At the front of each rubber track a free-running wheel turns the track round and keeps it in line, 80 wheels a year. The track's inner face must run 123 mm from the wheel's axis, and its two rows of guide horns leave a 26 mm gap for the wheel. The wheel mounts on a hub with a 59.95 mm spigot and a 98 mm flange that has six M8 threads on an 80 mm circle; when the carrier reverses hard, both runs of the track pull with 5.5 kN each, and sand and stones go round with the track.

Grit between track and rim wears this wheel, so it is cut from 450 HB wear plate and needs no hardening afterwards. A 20 mm plate leaves 3 mm to the horns at each side.

The laser cuts the 246 mm disc and six windows. These save mass and let mud fall through. What remains is a rim 17 mm deep and six spokes 16 mm wide, each in line with a bolt. The track presses on the rim with 5.5 kN / 123 mm = 45 N/mm. Between two spokes, about 114 mm apart, that bends it with some 50 MPa. The windows' corners are rounded by 9 mm.

The 60 mm bore centres the wheel on the spigot, so it is machined after cutting, as are the six 9 mm bolt holes. A 0.5 mm chamfer on one side of the bore helps it onto the hub.

The model, in CadQuery:

```python
"""Idler."""

import cadquery as cq

CHAMFER = 0.5
CLEAR = {3: 3.4, 4: 4.5, 6: 6.6, 8: 9, 10: 11, 16: 17.5}  # clearance holes
LAND_R = 123
WHEEL_T = 20
TIP_R = 141
HUB_D = 60
HUB_FLANGE_D = 98
HUB_PCD = 80
HUB_BOLTS = 6


def wheel_windows(rim_r):
    """The six windows, to be cut from the disc."""
    windows = (
        cq.Workplane("XY")
        .workplane(offset=-WHEEL_T / 2)
        .circle(rim_r)
        .circle(HUB_FLANGE_D / 2 + 3)
        .extrude(WHEEL_T)
    )
    spoke = cq.Workplane("XY").box(2 * TIP_R, 16, 2 * WHEEL_T)
    for i in range(HUB_BOLTS // 2):
        windows = windows.cut(spoke.rotate((0, 0, 0), (0, 0, 1), i * 360 / HUB_BOLTS))
    return windows.edges("|Z").fillet(9)


# disc with the bore and the bolt holes
idler = (
    cq.Workplane("XY")
    .workplane(offset=-WHEEL_T / 2)
    .circle(LAND_R)
    .circle(HUB_D / 2)
    .polarArray(HUB_PCD / 2, 0, 360, HUB_BOLTS)
    .circle(CLEAR[8] / 2)
    .extrude(WHEEL_T)
)

# lower rim of the bore
idler = idler.faces("<Z").edges(cq.selectors.RadiusNthSelector(1)).chamfer(CHAMFER)

result = idler.cut(wheel_windows(LAND_R - 17))
```
